This pin carries a piston's force down to a gripper's jaw, up to 222 N along the travel. Heights count from the jaw's underside: the jaw holds the pin in a 3.00 mm bore up to 5.1 mm, and a steel rail with a 3 mm hole supports it on to 9.8 mm; the piston's axis lies at 22 mm, its body is 11.8 mm in diameter, and the pin works in a ring groove there, 2.4 mm wide with a 5.6 mm root. A side screw at 2.2 mm locks the pin, which must have little play along the travel yet leave the piston free across it; the yearly need is 2,400.

The pin is a short cantilever. From the rail's support to the middle of the contact is 7.6 mm, so 222 N gives about 640 MPa in a 3 mm shank. That settles the material: 100Cr6, turned, hardened to 61 HRC and ground.

The shank is 2.99 mm, a push fit in the jaw's bore. The pin is 18.5 mm long. Set 0.4 mm above the jaw's underside, it ends 0.3 mm short of the groove's root, so it cannot push the piston sideways.

A round end would touch the groove's flanks only along a line. I mill and grind two flats instead, which leave a tongue 2.37 mm thick and 3.5 mm long. It bears flat on the groove with 0.03 mm of play and slides freely across the travel. Lead-ins of 0.3 mm on the flats help it into the groove, which the fitter cannot see.

The model, in FreeCAD:

```python
"""Driver pin."""

import FreeCAD as App
import Part
from FreeCAD import Vector

LEAD_IN = 0.3
PIN_D = 3
DRIVER_L = 18.5
DRIVE_GROOVE_W, TONGUE_L = 2.4, 3.5  # the pin's flat tongue drives along x only, and leaves the piston free across
PUSH = 0.01
SLIP = 0.03
TONGUE_T = DRIVE_GROOVE_W - SLIP

pin = Part.makeCylinder((PIN_D - PUSH) / 2, DRIVER_L)
pin = pin.makeChamfer(LEAD_IN, [e for e in pin.Edges if isinstance(e.Curve, Part.Circle)])

# Tongue, with a lead-in on each flat
flat = TONGUE_T / 2
profile = Part.makePolygon([
    Vector(flat, -PIN_D, DRIVER_L - TONGUE_L),
    Vector(PIN_D, -PIN_D, DRIVER_L - TONGUE_L),
    Vector(PIN_D, -PIN_D, DRIVER_L),
    Vector(flat - LEAD_IN, -PIN_D, DRIVER_L),
    Vector(flat, -PIN_D, DRIVER_L - LEAD_IN),
    Vector(flat, -PIN_D, DRIVER_L - TONGUE_L),
])
side = Part.Face(profile).extrude(Vector(0, 2 * PIN_D, 0))
pin = pin.cut(side).cut(side.mirror(Vector(0, 0, 0), Vector(1, 0, 0)))

result = pin
Part.show(result)
```
